The hub takes a knob's turn, up to 4 N m, through a cabinet door to a shaft. Datum: shaft axis and the rear face of the handle's back plate, Z towards the operator.

- Shaft: 5 square, pointed. It enters as the door shuts, ending at Z 19 ± 2.5, and needs about 8 degrees of free turn each way. A 2 mm pin at Z 9 stands out to radius 5.5.
- Fixed catch plate: Z 3.5 to 5.5, edge 3.8 from the axis. The hub turns 90 degrees past it, and sits up to 3 further forward in thick doors.
- Bearings: 18.4 hole at Z -18.5 to -16.5; 15.1 bore from Z -11.6.
- Seal on 14 mm at Z 15. Front stop, 12.4 bore, at Z 16.8.
- Knob: socket 12.1 round with three flats 4.65 from the axis, to Z 27.2; then a 6.8 bore to Z 35, for a 2.9 tapping screw.
- At OFF the catch lies at +X, the pin points to +Y, and the knob's flats lie at +X, +Y and -Y. ON is 90 degrees clockwise, as the operator sees it.

50,000 a year.

The shaft has to find its way in, so the rear end opens in a funnel 13 mm wide. Behind it is a socket 5.8 mm square at its mouth, swept 5 degrees both ways; with its clearance this gives the free turn. A keyway, 4.6 mm wide, lets the pin pass but never drives it: the square takes the torque.

The catch needs a gap. I cut two sides of the hub away from Z 0.3 to 5.7, which covers the quarter turn and a door up to 3 mm thick. The shaft reaches well past the gap, so it drives in the closed part of the socket.

Outside, an 18 mm nose and a journal run in the two bearings, with a flange between them that keeps the hub in. In a 3 mm door the nose leaves its hole, and the long journal guides the hub alone. The front has three flats, so the knob fits one way only, and a 6.4 mm post for its screw. Glass-filled PA6 carries the 4 N m; one slide forms the gap.

The model, in FreeCAD:

```python
"""Hub."""

import FreeCAD as App
import Part
from FreeCAD import Vector
from math import cos, radians, sin, sqrt, tan

DRAFT = 0.5
ROUND_DRAFT = 0.7
FIT = 0.2
PILOT = 2.3
PILOT_DEPTH = 11
SHAFT = 5
PIN_D = 2
PIN_FROM_END = 10
SHAFT_IN, DOOR_PLAY = 19, 2.5
SKIN = 2
DOOR = 3
CATCH_T = 2
CATCH_Z = 3.5
CUP_END = 18.5
HUB_NOSE, HUB_PROUD = 18, 1
HUB_D, HUB_SHOULDER, DRIVE_D, DRIVE_FLAT, DRIVE_TOP, POST_D, POST_TOP = 14, 16.6, 12, 4.6, 27, 6.4, 35
HUB_FLANGE = (SKIN + FIT - CUP_END, SKIN + FIT + 1.5 - CUP_END)
HUB_SOCKET, LASH, KEYWAY_W, KEYWAY_R = 5.8, 5, 4.6, 6.2  # at their mouths; the lash lets the shaft run ahead of the hand

UP, DOWN = Vector(0, 0, 1), Vector(0, 0, -1)


def span(x0, x1, y0, y1):
    """The corners of a rectangle given by its edges."""
    return [(x0, y0), (x1, y0), (x1, y1), (x0, y1)]


def round_prism(radius, z, height, taper=ROUND_DRAFT, direction=UP):
    """A cone that starts at z and narrows by the taper angle."""
    return Part.makeCone(radius, radius - height * tan(radians(taper)), height, Vector(0, 0, z), direction)


def flat_prism(points, z, height, taper=DRAFT):
    """A prism on a counterclockwise polygon, with its sides leaning in by the taper angle."""
    inset = height * tan(radians(taper))
    low = [Vector(x, y, z) for x, y in points]
    count = len(low)
    normals = []
    for i in range(count):
        side = low[(i + 1) % count] - low[i]
        normals.append(Vector(-side.y / side.Length, side.x / side.Length, 0))
    high = []
    for i in range(count):
        a, b = normals[i - 1], normals[i]
        high.append(low[i] + (a + b) * (inset / (1 + a.dot(b))) + Vector(0, 0, height))
    outlines = [low, high]
    for i in range(count):
        j = (i + 1) % count
        outlines.append([low[i], low[j], high[j], high[i]])
    faces = [Part.Face(Part.makePolygon(outline + [outline[0]])) for outline in outlines]
    return Part.makeSolid(Part.makeShell(faces))


def drive():
    """Round with three flats, so that the knob fits one way only."""
    height = DRIVE_TOP - HUB_SHOULDER
    flats = flat_prism(span(-DRIVE_D, DRIVE_FLAT, -DRIVE_FLAT, DRIVE_FLAT), HUB_SHOULDER, height)
    return round_prism(DRIVE_D / 2, HUB_SHOULDER, height, DRAFT).common(flats)


def hub_gap():
    """What the catch sweeps in the hub from OFF to ON, with a door up to 3 thick"""
    flat = SHAFT / 2 + 0.1
    height = DOOR + CATCH_T + 2 * FIT
    corner = Vector(-HUB_D, -HUB_D, CATCH_Z - DOOR - FIT)
    gap = Part.makeBox(2 * HUB_D, 2 * HUB_D, height, corner)
    return gap.cut(Part.makeBox(HUB_D + flat, HUB_D + flat, height, corner))


nose, waist, corner = -CUP_END - HUB_PROUD, HUB_SOCKET / 2 / cos(radians(LASH)), HUB_SOCKET / sqrt(2)

hub = round_prism(HUB_NOSE / 2, HUB_FLANGE[0], HUB_FLANGE[0] - nose, 1, DOWN)
hub = hub.makeFillet(0.8, [e for e in hub.Edges if e.CenterOfMass.z < nose + 0.01])
# Flange, journal, the post for the knob's screw, and its drive
for d, z0, z1 in ((HUB_NOSE + 3, *HUB_FLANGE), (HUB_D + 0.8, HUB_FLANGE[1], HUB_SHOULDER)):
    hub = hub.fuse(round_prism(d / 2, z0, z1 - z0))
hub = hub.fuse(drive())
hub = hub.fuse(round_prism(POST_D / 2, DRIVE_TOP, POST_TOP - DRIVE_TOP)).removeSplitter()
hub = hub.cut(round_prism(PILOT / 2 + 0.05, POST_TOP, PILOT_DEPTH, direction=DOWN))

# Funnel, and a square socket turned both ways by the lash; it drives the shaft in front of the catch's gap
hub = hub.cut(round_prism(HUB_NOSE / 2 - 2.5, nose, 2.2, 60))
star = [
    (r * cos(radians(quarter + a)), r * sin(radians(quarter + a)))
    for quarter in range(0, 360, 90)
    for r, a in ((waist, 0), (corner, 45 - LASH), (corner, 45 + LASH))
]
hub = hub.cut(flat_prism(star, nose, SHAFT_IN + DOOR_PLAY + FIT - nose))

# keyway for the shaft's pin, wide enough that the square takes the torque
keyway_depth = SHAFT_IN - PIN_FROM_END + PIN_D / 2 + DOOR_PLAY + FIT - nose
keyway = round_prism(KEYWAY_R, nose, keyway_depth, DRAFT)
keyway = keyway.common(flat_prism(span(-KEYWAY_W / 2, KEYWAY_W / 2, 0, HUB_D), nose, keyway_depth))
hub = hub.cut(keyway)
hub = hub.cut(hub_gap())

result = hub.removeSplitter()
Part.show(result)
```
